- Joins the arms and legs of a 27.6 kg spraying drone and houses its electronics. 300 a year.
- Datum: centre, on the plane of the arm axes; z up, nose toward −y. Sizes in mm.
- Six arm tubes, 35 outside, every 60° from +x. They end 84 from the centre; a vertical M5 bolt crosses each at 118. Leads pass from tube to centre.
- Each arm lifts 118 N at 701.
- Four vertical 20 mm legs at (±112, ±70), tops at z −1.3, M3 cross screws along x at z −39. Landing: 203 N and 26 N·m each.
- Screws at 30°, 150°, 210° and 330°: circuit board, radius 55, seat z −5; deck, 71, z 17; bottom cover, 83, z −30.
- Canopy: rim near z 22; M3 screws, in brass inserts 4 outside and 4 long, at radius 138 over each arm, z 36 at 0° and 180°, otherwise 45.5.
- Camera screws at (±18, −112), z −28; 8 mm antenna at (126, 36); tail-lamp lead through the rear wall.
- Pesticide mist, 45 °C.

Ten tubes must meet at true angles in one piece, so I mould it in glass-filled nylon and bore the sockets afterwards: 35.1 mm for arms, 20.1 mm for legs.

The mould parts at a 2.6 mm web in mid-height. Each arm lies in a cradle that opens upward, then under a roof that opens downward, so the sockets need no slides. This also suits the load. Lift presses the tube against the roof's mouth and its inner end into the cradle, with about 118 N × 552 mm / 65 mm = 1.0 kN there. A cross rib rings the tube at its bolt and seats the nut.

Ribs run in two rings and between the arms, 1.4 mm wide at their mouths and about 2 mm at the web, with 0.75° draft. The outer wall is 3 mm at the web. A through bay, 162 mm across flats, takes the electronics. Gussets in its corners carry the bosses for board, deck and cover. Leg bosses run down to z −48 for a long grip.

The model, in CadQuery:

```python
"""Centre body."""

import math
import cadquery as cq

ARMS = range(6)
ARM_STEP = 60
DRAFT = 0.75
M3_CLEAR = 3.4
M5_CLOSE = 5.2
PILOT = 2.3
BODY_FLAT, BODY_FACE, BODY_TOP, BODY_BOTTOM, BODY_WALL = 150, 32, 22, -28, 3
WEB, RIB, RIB_ROOT, RIB_RINGS, BAY_FLAT = 2.6, 2, 1, (107, 129), 81
SOCKET_D, SOCKET_BORE, SOCKET_PAD, LEAD_WAY, ROOT_BOLT = 40, 35.1, 21, 28, 118
SADDLE_W, SADDLE_BOSS = 52, 12
FLUTES, FLUTE_PITCH, FLUTE_W, FLUTE_H = 8, 9, 4, 11
BAY_ANGLES, BOSS_D = (30, 150, 210, 330), 6
BOARD_R, DECK_R, COVER_R = 55, 71, 83
BOARD_TOP = -5
DECK_Z = 17
CANOPY_SCREW_R, CANOPY_SEATS = 138, (36, 45.5, 45.5, 36, 45.5, 45.5)  # the height of the boss over each arm
NOSE_SCREWS = ((-18, -112), (18, -112))
WHIP_AT, WHIP_D, WHIP_SEAT = (126, 36), 8, 16
TAIL_LAMP_Z = 11
TAIL_HOLE = 4
TAIL_HOLE_X = -8
GASKET_T = 3
GASKET_SQUEEZE = 1
COVER_TOP = BODY_BOTTOM - GASKET_T + GASKET_SQUEEZE
INNER_FROM = 84
LEG_X = 112
LEG_Y = 70
LEG_BOSS_D, LEG_BOSS_END, LEG_SCREW_Z, LEG_BORE = 27, -48, -39, 20.1


def polar(radius, angle):
    return radius * math.cos(math.radians(angle)), radius * math.sin(math.radians(angle))


def body_corners(inset=0.0):
    """The twelve corners of the body's outline."""
    flat = BODY_FLAT - inset
    half = BODY_FACE - inset * math.tan(math.radians(15))
    corners = []
    for k in ARMS:
        c, s = polar(1, ARM_STEP * k)
        corners += [(flat * c - side * half * s, flat * s + side * half * c) for side in (-1, 1)]
    return corners


def hexagon(flat):
    return [polar(flat / math.cos(math.radians(30)), 30 + ARM_STEP * k) for k in ARMS]


def level(z):
    return cq.Workplane("XY", origin=(0, 0, z))


def block(points, start, end, draft=DRAFT):
    """A drafted block on a polygon, from the height start to the height end."""
    return level(start).polyline(points).close().extrude(end - start, taper=draft)


def post(foot_d, start, end, draft=DRAFT):
    """A drafted round boss from the height start to the height end."""
    return level(start).circle(foot_d / 2).extrude(end - start, taper=draft)


def at(points):
    return [cq.Location(cq.Vector(*p)) for p in points]


def turned(angles):
    return [cq.Location((0, 0, 0), (0, 0, 1), a) for a in angles]


def placed(tool, places):
    """A copy of a tool at each place."""
    return cq.Workplane("XY").newObject([s.moved(p) for p in places for s in tool.solids().vals()])


BOARD_SCREWS, DECK_SCREWS, COVER_SCREWS = ([polar(r, a) for a in BAY_ANGLES] for r in (BOARD_R, DECK_R, COVER_R))
CANOPY_SCREWS = [(*polar(CANOPY_SCREW_R, ARM_STEP * k), CANOPY_SEATS[k]) for k in ARMS]
TAIL_Y = max(y for x, y in body_corners())
LEG_SPOTS = [(x * LEG_X, y * LEG_Y) for x in (1, -1) for y in (-1, 1)]


def body_cells():
    """The pockets between the body's ribs, at their mouths."""
    def closed(points):
        return points + points[:1]

    cells = cq.Sketch().polygon(closed(body_corners(BODY_WALL - 0.3)))
    for flat in reversed(RIB_RINGS):
        for edge, mode in ((flat + RIB / 2 - 0.3, "s"), (flat - RIB / 2 + 0.3, "a")):
            cells = cells.polygon(closed(body_corners(BODY_FLAT - edge)), mode=mode)
    cells = cells.polygon(closed(hexagon(INNER_FROM - 0.3)), mode="s")
    for k in range(3):
        cells = cells.rect(3 * BODY_FLAT, RIB - 0.6, angle=30 + ARM_STEP * k, mode="s")
    return cells.vertices().fillet(2 * RIB_ROOT)


def body_pockets(z):
    """The pockets from the face at z down to the web, their corners and floors rounded."""
    return (
        level(z)
        .placeSketch(body_cells())
        .extrude(math.copysign(abs(z) - WEB / 2, -z), taper=DRAFT)
        .edges("<Z" if z > 0 else ">Z")
        .fillet(RIB_ROOT)
    )


def socket_core(start, end, face):
    """What the mould takes out of an arm's socket, from the body's top or bottom face round to the far side of the tube."""
    r, side = SOCKET_BORE / 2 - 0.3, math.copysign(1, face)
    wide, lean = r + abs(face) * math.tan(math.radians(2)), math.tan(math.radians(DRAFT))
    core = (
        cq.Workplane("YZ", origin=(start - 1, 0, 0))
        .moveTo(-r, 0)
        .lineTo(-wide, face + side)
        .lineTo(wide, face + side)
        .lineTo(r, 0)
        .threePointArc((0, -side * r), (-r, 0))
        .close()
        .extrude(end - start + 2)
    )
    # The ends lean in from the face
    deep = abs(face) + r + 1
    ends = (
        cq.Workplane("XZ", origin=(0, wide + 2, 0))
        .polyline([
            (start - lean, face + side),
            (end + lean, face + side),
            (end - deep * lean, face - side * deep),
            (start + deep * lean, face - side * deep),
        ])
        .close()
        .extrude(2 * wide + 4)
    )
    return core.intersect(ends)


machined = True

body = block(body_corners(), 0, BODY_TOP).union(block(body_corners(), 0, BODY_BOTTOM))

# Flutes along the lower edge, between the arms
flutes = (
    cq.Workplane("XY", origin=(TAIL_Y, 0, BODY_BOTTOM))
    .rarray(1, FLUTE_PITCH, 1, FLUTES)
    .rect(3, FLUTE_W)
    .extrude(FLUTE_H, taper=2)
)
body = body.cut(placed(flutes, turned([30 + ARM_STEP * k for k in ARMS])))

for z in (BODY_TOP, BODY_BOTTOM):
    body = body.cut(body_pockets(z))
    body = body.cut(block(hexagon(BAY_FLAT + abs(z) * math.tan(math.radians(DRAFT))), z, 0))

# Each arm lies in a cradle and then under a roof, which bears its screw pad and a boss for the canopy
sockets, (step, rib) = turned([ARM_STEP * k for k in ARMS]), RIB_RINGS
for start, end, turn in ((BAY_FLAT + 1.5, step, -1), (step, BODY_FLAT - 1.5, 1)):
    shell = (
        cq.Workplane("XY")
        .polyline([(start, 0), (start, SOCKET_D / 2), (end, SOCKET_D / 2), (end, 0)])
        .close()
        .revolve(180, (0, 0, 0), (turn, 0, 0))
    )
    body = body.union(placed(shell, sockets))
screw_pad = block([(step, -5.2), (rib, -5.2), (rib, 5.2), (step, 5.2)], 16, SOCKET_PAD, 2)
body = body.union(placed(screw_pad, sockets))
body = body.cut(placed(socket_core(INNER_FROM - 0.2, step - 0.8, BODY_TOP), sockets))
body = body.cut(placed(socket_core(step + 0.8, BODY_FLAT - BODY_WALL + 0.2, BODY_BOTTOM), sockets))

# A cross rib is bored with the socket: it rings the tube at the bolt, and its boss seats the nut
crown, half = SOCKET_BORE / 2 + 0.5, SADDLE_W / 2
plate = level(crown).rect(3.2, SADDLE_W).extrude(0.5 - crown - SOCKET_PAD, taper=0.6)
shape = (
    cq.Workplane("YZ", origin=(-2, 0, 0))
    .polyline([
        (half, -SOCKET_PAD),
        (half, 0),
        *[polar(SOCKET_D / 2 - 1, a) for a in range(0, 181, 30)],
        (-half, 0),
        (-half, -SOCKET_PAD),
    ])
    .close()
    .extrude(4)
)
saddle = plate.intersect(shape).union(post(SADDLE_BOSS, crown, -SOCKET_PAD, 0.6))
body = body.union(placed(saddle.translate((ROOT_BOLT, 0, 0)), sockets))
for x, y, seat in CANOPY_SCREWS:
    body = body.union(post(9, 16, seat, 1).translate((x, y, 0)))

# Gussets in the bay carry the board, the deck and the cover
gusset = (
    cq.Workplane("XY")
    .polyline([
        (BOARD_R - 4.5, -4.5),
        (COVER_R + 3, -14),
        (COVER_R + 11.5, 0),
        (COVER_R + 3, 14),
        (BOARD_R - 4.5, 4.5),
    ])
    .close()
    .extrude(WEB / 2, both=True, taper=2)
)
body = body.union(placed(gusset, turned(BAY_ANGLES)))
bosses = (
    (BOARD_SCREWS, BOARD_TOP),
    (BOARD_SCREWS, 7),
    (DECK_SCREWS, DECK_Z),
    (COVER_SCREWS, COVER_TOP),
    (NOSE_SCREWS, BODY_BOTTOM),
)
for spots, end in bosses:
    body = body.union(placed(post(BOSS_D + 0.6, 0, end), at(spots)))

# A pad joins each leg's boss squarely to the wall
pad = block([(7, -9.5), (12, -9.5), (12, 9.5), (7, 9.5)], 0, BODY_BOTTOM, 0.6)
legs = [cq.Location((x, y, 0), (0, 0, 1), heading) for (x, y), heading in zip(LEG_SPOTS, (-30, 30, 210, 150))]
body = body.union(placed(post(LEG_BOSS_D, 0, LEG_BOSS_END, 0.6), legs))
body = body.union(placed(pad, legs))
body = body.union(placed(post(WHIP_D + 5, 0, BODY_BOTTOM), at([WHIP_AT])))

# Cored holes
bolt_core = post(M5_CLOSE - 0.1, -SOCKET_PAD, SOCKET_PAD, 0.6).translate((ROOT_BOLT, 0, 0))
body = body.cut(placed(bolt_core, sockets))
for x, y, seat in CANOPY_SCREWS:
    body = body.cut(level(seat).center(x, y).circle(2).extrude(-5))
    body = body.cut(post(4, seat - 5, SOCKET_PAD).translate((x, y, 0)))
for spots, start, depth in (
    (BOARD_SCREWS, -10, 20),
    (DECK_SCREWS, DECK_Z, -14),
    (COVER_SCREWS, COVER_TOP, 18),
    (NOSE_SCREWS, BODY_BOTTOM, 18),
):
    body = body.cut(level(start).pushPoints(spots).circle(PILOT / 2).extrude(depth))
body = body.cut(placed(post(LEG_BORE - 0.1, LEG_BOSS_END, -WEB / 2, 0.6), at(LEG_SPOTS)))
lead_in = cq.Workplane(
    obj=cq.Solid.makeCone(LEG_BORE / 2 + 0.7, LEG_BORE / 2 - 0.3, 1.4, cq.Vector(0, 0, LEG_BOSS_END))
)
body = body.cut(placed(lead_in, at(LEG_SPOTS)))
for face in (BODY_TOP, BODY_BOTTOM):
    body = body.cut(placed(post(WHIP_D - 0.1, face, 0), at([WHIP_AT])))

if machined:
    bore = (
        cq.Workplane("XY")
        .polyline([
            (BAY_FLAT - 1, 0),
            (BAY_FLAT - 1, LEAD_WAY / 2),
            (INNER_FROM, LEAD_WAY / 2),
            (INNER_FROM, SOCKET_BORE / 2),
            (BODY_FLAT - 1, SOCKET_BORE / 2),
            (BODY_FLAT, SOCKET_BORE / 2 + 1),
            (BODY_FLAT, 0),
        ])
        .close()
        .revolve(360, (0, 0, 0), (1, 0, 0))
    )
    body = body.cut(placed(bore, sockets))
    bolt_hole = level(-SOCKET_PAD).center(ROOT_BOLT, 0).circle(M5_CLOSE / 2).extrude(2 * SOCKET_PAD)
    body = body.cut(placed(bolt_hole, sockets))
    body = body.cut(level(-WEB / 2).pushPoints(LEG_SPOTS).circle(LEG_BORE / 2).extrude(LEG_BOSS_END))
    body = body.cut(level(BODY_BOTTOM).center(*WHIP_AT).circle(WHIP_D / 2).extrude(WHIP_SEAT))
    leg_screw = cq.Workplane("YZ", origin=(0, 0, LEG_SCREW_Z)).cylinder(LEG_BOSS_D + 2, M3_CLEAR / 2)
    body = body.cut(placed(leg_screw, at(LEG_SPOTS)))
    body = body.cut(
        cq.Workplane("XZ", origin=(TAIL_HOLE_X, TAIL_Y, TAIL_LAMP_Z)).cylinder(2 * BODY_WALL + 4, TAIL_HOLE / 2)
    )

result = body
```
